This part forms the front, deck and tail of the body under the driver's seat. Datum: floor under the front axle, x left, y rearward, z up.

Side sheets stand at x ±345. The frame's top is z 576, from y 905 to 1740. A bulkhead takes M5 screws at x ±177, y 1035; a grease gun must reach (0, 975).

The petrol tank's top is at z 915. Through the deck pass two 50 mm fillers at (-270, 1675) and (176, 1671), a 92 mm filter at (-120, 1670), 46 mm cable grommets at (290, 1538) and (-290, 1565), and a thin seat cable at (0, 1355). The seat bolts down with M8 at x ±150, y 1230 and 1480, onto rails beneath that carry its 1.2 kN.

Fitters need a hand-sized way in at the front, beside a battery isolator (22 mm bush) and two control knobs (12 mm). It is hosed daily. 60 a year.

Front, deck and tail share one width, so one sheet can wrap all three. I use 2 mm DC01, 690 wide, laser-cut with all its holes and folded three times. That saves the welds across the deck where water would get in.

The deck lies at z 925, so its underside clears the petrol tank by 8. The front leans back by 107 over its height to leave room for the driver's calves, then turns forward as a ledge that screws to the bulkhead. The tail leans out by 60.

The front has a 414 x 267 opening for hands, with pilot holes for a screwed cover, and the isolator and knobs sit beside it. The filler holes are 58 and the filter's is 100, so rubber or a gap keeps the sheet off them. The seat's bolts only pass through, since the rails carry the driver. The edges of the outline, of the hand opening and of the seat cable's 12 mm hole are broken by 0.3 mm before the sheet is painted; the other round holes stay as the laser cuts them. In a bare, sharp hole the sheet could chafe through to the seat switch's wires and short them. A grommet's lip would hold the seat off the deck, so I ask the wiring's designer for a rubber sleeve on the 5 mm cable, 8 mm outside and 40 long, tied on below the deck and reaching up through the hole to the seat. That leaves 2 mm of room all round.

The part in FreeCAD (millimetres):

```python
"""Body shell."""

import math
import FreeCAD as App
import Part
from FreeCAD import Vector

FRAME_W = 700
FRAME_H = 104
FRAME_T = 5
FRAME_Z = 472
SILL = FRAME_Z + FRAME_H
WALL = FRAME_W / 2 - FRAME_T
REAR_NOSE = 915
JOINT_PLATE_T = 10
ROLL_TUBE_Y = 890
ROLL_TUBE_L = 170
ROLL_BULKHEAD_Y = 1040
SKIN, SKIN_BEND = 2, 3
EDGE_BREAK = 0.3  # brushed onto the cut edges of plates, panels and tubes too large for the tumbler, before they are painted
DECK_Z, BODY_TOE, BODY_BROW, BODY_HEEL, BODY_TAIL = 925, 1058, 1165, 1740, 1800
HATCH_HALF, HATCH_FROM, HATCH_TO, HATCH_SCREWS = 235, 18, 335, [(x, s) for x in (-221, 221) for s in (35, 175, 300)]
LEDGE_SCREWS = [(x, ROLL_BULKHEAD_Y - JOINT_PLATE_T / 2) for x in (177, -177)]
TAPPING_PILOT = 3.8
CONSOLE_NOSE = 1130
LOOM_AT = (408, 435)
LOOM_HOLE = 46
ISOLATOR_AT = (-290, 170)
CABLE_KNOBS = [(-312, 270), (-266, 270)]
SEAT_Y = 1355
SEAT_CABLE_HOLE = 12  # the cable wears a sleeve, 8 outside
SEAT_BOLTS = (-150, 150)
SEAT_RAILS = (1230, 1480)
OIL_FILLER = (-270, 1675)
OIL_RETURN = (-120, 1670)
FILLER_D = 50
FILTER_D = 92
FUEL_AT = (176, 1651)
FUEL_NECK = 20


def rounded_face(points, radii):
    corners = []
    for i, (point, radius) in enumerate(zip(points, radii)):
        if not radius:
            corners.append((point,))
            continue
        back = (points[i - 1] - point).normalize()
        ahead = (points[(i + 1) % len(points)] - point).normalize()
        half = back.getAngle(ahead) / 2
        run = radius / math.tan(half)
        middle = point + (back + ahead).normalize() * (radius / math.sin(half) - radius)
        corners.append((point + back * run, middle, point + ahead * run))
    edges = []
    for corner, following in zip(corners, corners[1:] + corners[:1]):
        if len(corner) == 3:
            edges.append(Part.Arc(*corner).toShape())
        edges.append(Part.LineSegment(corner[-1], following[0]).toShape())
    return Part.Face(Part.Wire(edges))


def panel(x0, x1, y0, y1, z, radius):
    points = [Vector(x0, y0, z), Vector(x1, y0, z), Vector(x1, y1, z), Vector(x0, y1, z)]
    return rounded_face(points, [radius] * 4)


def bent(corners, thick, radius):
    """Draws the section of a folded sheet; the metal lies to the left of the line through the corners."""
    points = [Vector(-WALL, y, z) for y, z in corners]
    ways = [(b - a).normalize() for a, b in zip(points, points[1:])]
    near, far = [], []
    for point, before, after in zip(points, ways[:1] + ways, ways + ways[-1:]):
        turn = before.cross(after).x
        across = Vector(1, 0, 0).cross(before + after) * (thick / (1 + before.dot(after)))
        radii = (0, 0) if abs(turn) < 1e-9 else (radius + thick, radius) if turn > 0 else (radius, radius + thick)
        near.append((point, radii[0]))
        far.append((point + across, radii[1]))
    section = near + far[::-1]
    return rounded_face([point for point, r in section], [r for point, r in section])


def cut_edges(sheet, thick):
    """The edges of a sheet's outline and openings on both its sides, without bend lines and round holes."""
    edges = []
    for edge in sheet.Edges:
        if len(edge.Vertexes) == 1 or abs(edge.Length - thick) < 1e-3:
            continue
        if abs(edge.Length - 2 * WALL) < 1e-3:
            # of the lines across the whole width, only those at the two ends of the sheet are cut
            middle = edge.CenterOfMass
            at_nose = middle.y < REAR_NOSE - JOINT_PLATE_T + 0.01
            at_heel = middle.y > BODY_BROW and middle.z < SILL + 1
            if not (at_nose or at_heel):
                continue
        edges.append(edge)
    return edges


def break_edges(shape, edges, size):
    """A size of 0 leaves the blank as the laser cuts it."""
    return shape.makeChamfer(size, edges) if size else shape


def bore(d, x, y, z):
    """A cutter through the sheet whose underside is at z."""
    return Part.makeCylinder(d / 2, SKIN + 2, Vector(x, y, z - 1))


BODY_LEAN = math.atan2(DECK_Z - SILL - SKIN, BODY_BROW - BODY_TOE)
DASH = App.Placement(Vector(0, BODY_TOE, SILL + SKIN), App.Rotation(Vector(1, 0, 0), math.degrees(BODY_LEAN)))  # the face of the body's front; its y runs uphill
FUEL_FILLER, FILLER_HOLE = (FUEL_AT[0], FUEL_AT[1] + FUEL_NECK), FILLER_D + 8
LOOM_WAYS = [(s * 290, CONSOLE_NOSE + y) for s, y in zip((1, -1), LOOM_AT)]


def make_body_shell(edge_break=EDGE_BREAK):
    section = bent([(BODY_HEEL, SILL + 0.5), (BODY_TAIL, DECK_Z), (BODY_BROW, DECK_Z), (BODY_TOE, SILL + SKIN), (REAR_NOSE - JOINT_PLATE_T, SILL + SKIN)], SKIN, SKIN_BEND)
    shell = section.extrude(Vector(2 * WALL, 0, 0))

    hatch = panel(28 - HATCH_HALF, HATCH_HALF - 28, HATCH_FROM + 25, HATCH_TO - 25, -SKIN - 1, 15)
    openings = [hatch.extrude(Vector(0, 0, SKIN + 2))]
    for d, places in ((TAPPING_PILOT, HATCH_SCREWS), (22.5, [ISOLATOR_AT]), (12.5, CABLE_KNOBS)):
        openings += [bore(d, x, y, -SKIN) for x, y in places]
    cutters = [opening.transformed(DASH.toMatrix()) for opening in openings]

    for d, places in ((9, [(x, y) for x in SEAT_BOLTS for y in SEAT_RAILS]), (FILLER_HOLE, [OIL_FILLER, FUEL_FILLER]), (FILTER_D + 8, [OIL_RETURN]), (LOOM_HOLE, LOOM_WAYS), (SEAT_CABLE_HOLE, [(0, SEAT_Y)])):
        cutters += [bore(d, x, y, DECK_Z - SKIN) for x, y in places]
    cutters.append(bore(22, 0, ROLL_TUBE_Y + ROLL_TUBE_L / 2, SILL))  # for the grease gun
    cutters += [bore(6.6, x, y, SILL) for x, y in LEDGE_SCREWS]
    shell = shell.cut(cutters).Solids[0]

    mouths = [edge for edge in shell.Edges if len(edge.Vertexes) == 1 and abs(edge.Length - math.pi * SEAT_CABLE_HOLE) < 1e-3]  # both ends of the seat cable's hole
    return break_edges(shell, cut_edges(shell, SKIN) + mouths, edge_break)


result = make_body_shell()
Part.show(result)
```
